- Backs a porous air bearing face and lets it swivel on a ball, so that it lies parallel to a granite guide. Ten a machine, 120 a year.
- Datum: the guide under the ball's centre; x along the pad, z away from the guide.
- Face: 80 x 40 with corners of radius 5, back at z 6. Grooves in its back spread the air; one at x 28 reaches y ±16.
- Ball: diameter 8, centre at z 17.5. A spring fork lies 2.5 behind its centre, on two M3 screws at x 14, y ±8. It is 0.5 thick, so their heads reach z 23.5, into pockets 6 wide and 3 deep in the carrier.
- The carrier's face is at z 22. Its air elbow at x 28, y 0 reaches down to z 15.5, with its barb at z 18. A soft tube loops over 14 to an M3 elbow on the pad, whose barb stands 4 above its seat.
- An M5 port is wanted at x -28: four pads take a test fitting there, where the carrier stops short of it, and the other six a flush set screw. An M4 thread for a handle is wanted at one end.
- Load: up to about 800 N; at 5 bar the film is then under 0.008.

Stiffness decides the thickness. The ball pushes in the middle and the film pushes back over 80 mm, so the ends bow. As a plain beam, 14 mm of aluminium under 800 N bows by about 5 µm, more than half the film. At 7 mm it would bow eight times as much and touch.

The ball sits deep in a 90° cone, which centres it without play. That puts the pad's back at z 20, where the fork lies, and leaves 2 mm to the carrier for swivelling.

One corner is milled down to z 14. This clears the carrier's elbow and brings both barbs to z 18, so the tube lies in a flat loop and hardly twists the pad. The inlet drops straight into the face's groove at x 28, and a shallow slot under the body helps to spread the air. The test port reaches the same air from the other end.

It is milled from 6061 block and anodised; one shape serves all ten places.

The part in OpenSCAD (millimetres):

```openscad
// Pad body.

$fn = 96;
eps = 0.01;

// Turns that point a tool's z axis along a direction
RIGHT = [0, 90, 0];
DOWN = [180, 0, 0];

PITCH = [[2, 0.4], [3, 0.5], [4, 0.7], [5, 0.8], [6, 1], [8, 1.25], [10, 1.5], [12, 1.75], [20, 2.5]];
FACE_L = 80;
FACE_W = 40;
FACE_T = 6;
FACE_R = 5;
PLENUM = [66, 8];
PAD_T = 20;     // from the guide to the pad's back
PAD_ROOM = 22;  // from the guide to what carries the pad
BALL_D = 8;
BALL_Z = 17.5;
SEAT_D = 9;
SEAT_APEX = BALL_Z - BALL_D / sqrt(2);  // the ball's cone
RETAINER_SCREWS = [[14, -8], [14, 8]];
PAD_PORT = 28;
BARB_Z = 4;
FEED_BEND_R = 7;
PAD_INLET = [PAD_PORT, 2 * FEED_BEND_R, PAD_ROOM - 2 * BARB_Z];

function about(size, middle = 0) = [middle - size / 2, middle + size / 2];

// A block between limits; its upright edges have the radius r.
module block(x, y, z, r) {
    translate([x[0], y[0], z[0]])
        linear_extrude(z[1] - z[0])
            offset(r) offset(delta = -r)
                square([x[1] - x[0], y[1] - y[0]]);
}

module slot(length, width) {
    hull()
        for (side = [-1, 1])
            translate([side * (length - width) / 2, 0])
                circle(d = width);
}

module holes(points, way, d, depth) {
    for (point = points)
        translate(point) rotate(way) translate([0, 0, -eps])
            cylinder(d = d, h = depth + eps);
}

// Threads that run through, or into a drilling; they are drawn plain, whatever their pitch.
module threaded(points, way, m, depth) {
    holes(points, way, m, depth);
}

// Blind threads; the core hole runs three pitches deeper.
module tapped(points, way, m, depth) {
    pitch = lookup(m, PITCH);
    threaded(points, way, m, depth);
    holes(points, way, m - pitch, depth + 3 * pitch);
}

// Cones of 90 degrees.
module sinks(points, way, d) {
    for (point = points)
        translate(point) rotate(way) translate([0, 0, -eps])
            cylinder(r1 = d / 2 + eps, r2 = 0, h = d / 2 + eps);
}

module pad() {
    apex = SEAT_APEX;
    mouth = SEAT_D / 2;
    difference() {
        block(about(FACE_L), about(FACE_W), [FACE_T, PAD_T], FACE_R);
        translate([0, 0, FACE_T - eps])
            linear_extrude(1 + eps)
                slot(PLENUM[0], PLENUM[1]);
        holes([[0, 0, PAD_T]], DOWN, SEAT_D + 2, PAD_T - apex - mouth);
        holes([[0, 0, PAD_T]], DOWN, 3, PAD_T - apex + 0.5);
        sinks([[0, 0, apex + mouth]], DOWN, SEAT_D);
        block([PAD_PORT - 5, FACE_L], [-6, FACE_W], [PAD_INLET[2], PAD_T + eps], 4.5);
        threaded([PAD_INLET], DOWN, 3, PAD_INLET[2] - FACE_T + eps);
        holes([[-PAD_PORT, 0, PAD_T]], DOWN, 3, PAD_T);
        tapped([[-PAD_PORT, 0, PAD_T]], DOWN, 5, 6.5);  // test port
        tapped([for (p = RETAINER_SCREWS) [p[0], p[1], PAD_T]], DOWN, 3, 7);
        tapped([[-FACE_L / 2, 0, 12]], RIGHT, 4, 5);  // for a handle
    }
}

pad();
```
